Behind the outer panel of a toy robot's right arm sits a part that holds the front wheel and joins the arm to its two swinging bars.

Distances in mm with the arm out; x is measured to the right from the robot's middle, y rear, z up.
- Wheel: axis at y -70, z 143; tyre 32 across, x 70.6 to 83.1. Its hub is a 4.6 shank from x 71.0 to a shoulder at 77.6. A screw with a 6 mm head closes its inner end.
- Outer panel: flat seats at x 76.5, with 2.2 screws at y -46 and -37, z 142.
- Bars, 4 thick with 5.12 bores: upper at x 78.4, y -48.2, underside z 153.2; lower at x 74.4, y -35.2, underside z 147.2. Each is held by a 2.6 screw from above.
- When the arm shuts, the cover's inner face stops on a pad. The pad meets it at x 66.5, y -79 to -76.4, z 145 to 146.6.
- Load: 10 N up or down, from the wheel back to y -13.
- 200,000 a year.

Wheel bearing and bar posts must keep their places to each other, so both belong to one ABS moulding. It is drawn along the axle. The posts stand across that draw, so two slides from above form them and their pilot holes.

A drum, open below, surrounds the tyre with 0.9 mm of room at the tightest. In its back is the bearing: a 4.95 mm bore for the hub, with a recess on the inner side for the screw head. The wheel is free by 0.4 mm along its axis.

A raised knuckle on the inner face reaches x 66.5 and meets the stop pad, so the thin drum isn't struck.

Behind the drum, a plate takes the panel's screws and carries a shelf 2.4 mm thick. The two posts on it are 5.0 mm across, above wider seats. They lie 13 mm apart in y, so 10 N at y -13 loads the rear one with up to 10 x 35 / 13 = 27 N. The shelf therefore reaches under both.

The model, in CadQuery:

```python
"""Right wheel cover, drawn as the left one and mirrored at the end. Here x points to the robot's left, so the finished part lies at negative x; y points to the rear and z up."""

import math
import cadquery as cq

WALL = 1.5
SKIN = 1.4
DRAFT = 1.0
RIB_DRAFT = 0.6
CLEAR = 2.5
END_PLAY = 0.25
LEAD_IN = 0.3
BAR_LENGTH, BAR_OUT, BAR_SWING = 49.0, 73, 60  # length; angle from the y axis with the arm out, and how far it swings in
BAR_THICK = 4.0
BAR_POST = 5.0
BAR_SEAT = 6.6
BAR_PILOT = 2.1
BAR_END_PLAY = 0.12
BAR_ROOTS = {"upper": (31.5, -62.5), "lower": (27.5, -49.5)}
BAR_Z = {"upper": 153.2, "lower": 147.2}
KNUCKLE = 4.1  # from the front tyre to the knuckle's face; the bearing's rim stands 0.3 further in
SHELF_Z = (144.5, 146.9)
FRONT_AXLE = (-70.0, 143.0)
DOOR_SCREWS, DOOR_SEAT = [(-46.0, 142.0), (-37.0, 142.0)], 76.5
TYRE_D = 32.0
SHUT_TYRE_X = 34.8
HUB = 4.6
HUB_END = 0.4
HUB_SHOULDER = 7.0


def polar(centre, r, angle):
    return centre[0] + r * math.cos(math.radians(angle)), centre[1] + r * math.sin(math.radians(angle))


BAR_ENDS = {name: polar(root, BAR_LENGTH, 90 - BAR_OUT) for name, root in BAR_ROOTS.items()}
ARM_OUT = BAR_LENGTH * (math.sin(math.radians(BAR_OUT)) - math.sin(math.radians(BAR_OUT - BAR_SWING)))
FRONT_TYRE_X = SHUT_TYRE_X + ARM_OUT
SLOPE, RIB_SLOPE = math.tan(math.radians(DRAFT)), math.tan(math.radians(RIB_DRAFT))


def box(x0, x1, y0, y1, z0, z1):
    return cq.Workplane("XY").box(x1 - x0, y1 - y0, z1 - z0, centered=False).translate((x0, y0, z0))


def drum(r, start, end, draft=0.0):
    """The round-topped outline over the wheel, extruded from start to end; with draft it narrows on the way."""
    y, z = FRONT_AXLE
    return (
        cq.Workplane("YZ", origin=(start, 0, 0))
        .moveTo(y - r, 120)
        .lineTo(y + r, 120)
        .lineTo(y + r, z + 0.5)
        .tangentArcPoint((y + 0.5, z + r), relative=False)
        .lineTo(y - 0.5, z + r)
        .tangentArcPoint((y - r, z + 0.5), relative=False)
        .close()
        .extrude(end - start, taper=draft)
    )


def post_top(bar):
    return BAR_Z[bar] + BAR_THICK + BAR_END_PLAY / 2


def pivot_post(centre, bar, foot):
    """A seat from foot to seat, with the post on it that an arm bar turns on."""
    seat, top, r = BAR_Z[bar] - BAR_END_PLAY / 2, post_top(bar), BAR_POST / 2
    slope, taper = (seat - foot) * SLOPE, (top - seat) * RIB_SLOPE
    return (
        cq.Workplane("XZ", origin=(centre[0], centre[1], 0))
        .polyline([
            (0, foot), (BAR_SEAT / 2 + slope, foot), (BAR_SEAT / 2, seat), (r + taper, seat),
            (r, top - LEAD_IN), (r - LEAD_IN, top), (0, top),
        ])
        .close()
        .revolve(360, (0, 0, 0), (0, 1, 0))
    )


def make_left_wheel_cover():
    """The inner wheel cover, with the wheel's bearing and the shelf for the two bars."""
    y, z = FRONT_AXLE
    back, rim, foot, r = FRONT_TYRE_X - 2.1, FRONT_TYRE_X + 10, z - 4, TYRE_D / 2 + 2.3
    thrust = FRONT_TYRE_X + HUB_END + END_PLAY

    part = drum(r, DOOR_SEAT - 1, back, 1.5).union(drum(r, DOOR_SEAT - 1, rim, DRAFT))
    part = part.faces("<X").edges("not <Z").fillet(2.2)
    lip = drum(r + 2.3, DOOR_SEAT - 1.5, DOOR_SEAT - 0.4).intersect(box(70, 80, -95, y + 4, 120, 170))
    part = part.union(lip)  # lip under the outer panel's edge
    below = (
        cq.Workplane("XZ", origin=(0, -45, 0))
        .polyline([(60, 110), (82, 110), (82, foot), (60, foot + 22 * SLOPE)])
        .close()
        .extrude(50)
    )
    part = part.cut(drum(r - 1.3, rim, back + SKIN, 1.5)).cut(below)

    # Ribbed knuckle on the inner face
    knuckle = (
        cq.Workplane("YZ", origin=(back + 0.3, 0, 0))
        .polyline([(y - 15, foot + 0.4), (y + 6.5, foot + 0.4), (y + 6.5, 146.5), (y + 3, 149.6), (y - 15, 149.6)])
        .close()
        .workplane(offset=FRONT_TYRE_X - KNUCKLE - back - 0.3)
        .polyline([(y - 9, foot + 0.6), (y + 5.5, foot + 0.6), (y + 5.5, 146), (y + 2.5, 149.2), (y - 9, 149.2)])
        .close()
        .loft(ruled=True)
    )
    grooves = (
        cq.Workplane("YZ", origin=(back - 3, 0, 0))
        .pushPoints([(y - 12, h + 0.5) for h in (141, 143.8, 146.6)])
        .rect(7, 1)
        .extrude(2.9)
    )
    part = part.union(knuckle).cut(grooves)
    part = part.union(box(back - 0.8, back + 0.3, y + 6, y + 15.5, foot + 1.4, foot + 3.8))

    # The wheel's bearing
    step, tip = thrust + 1.2, FRONT_TYRE_X + HUB_SHOULDER - 0.15
    bearing = (
        cq.Workplane("XY", origin=(0, y, z))
        .polyline([
            (back - 2.3, 0), (back - 2.3, 9.2 / 2 - 3.3 * SLOPE), (back + 1, 9.2 / 2),
            (step, 9.2 / 2 - (step - back - 1) * SLOPE), (step, 7.2 / 2),
            (tip, 7.2 / 2 - (tip - step) * SLOPE), (tip, 0),
        ])
        .close()
        .revolve(360, (0, 0, 0), (1, 0, 0))
    )
    bore = (
        cq.Workplane("XY", origin=(0, y, z))
        .polyline([
            (back - 2.4, 0), (back - 2.4, 6.7 / 2), (thrust, 6.7 / 2 - (thrust - back + 2.4) * SLOPE),
            (thrust, (HUB + 0.35) / 2), (rim, (HUB + 0.35) / 2 + (rim - thrust) * RIB_SLOPE), (rim, 0),
        ])
        .close()
        .revolve(360, (0, 0, 0), (1, 0, 0))
    )
    part = part.union(bearing).cut(bore)

    # Plate that is screwed to the outer panel, and the shelf on it
    part = part.union(box(DOOR_SEAT - WALL, DOOR_SEAT, y + r - 1, -31, foot + 0.3, SHELF_Z[1] - 0.3))
    for ends, edge in (((y + r - 1.2, -43), 82), ((y + r - 1.2, -31.1), 70.6), ((-43.5, -31.1), 78.2)):
        shelf = (
            cq.Workplane("YZ", origin=(DOOR_SEAT - 0.7, 0, 0))
            .polyline([(ends[0], SHELF_Z[0]), (ends[1], SHELF_Z[0]), (ends[1], SHELF_Z[1]), (ends[0], SHELF_Z[1])])
            .close()
            .extrude(edge - (DOOR_SEAT - 0.7), taper=RIB_DRAFT)
        )
        part = part.union(shelf)
    for bar, centre in BAR_ENDS.items():
        part = part.union(pivot_post(centre, bar, SHELF_Z[1] - 0.5))
    for bar, centre in BAR_ENDS.items():
        top = post_top(bar)
        depth = top - SHELF_Z[0]
        pilot = cq.Solid.makeCone(
            BAR_PILOT / 2, BAR_PILOT / 2 - depth * RIB_SLOPE, depth, cq.Vector(*centre, top), cq.Vector(0, 0, -1)
        )
        part = part.cut(cq.Workplane(obj=pilot))
    screws = cq.Workplane("YZ", origin=(70, 0, 0)).pushPoints(DOOR_SCREWS).circle(CLEAR / 2).extrude(7)
    return part.cut(screws)


result = make_left_wheel_cover().mirror("YZ")
```
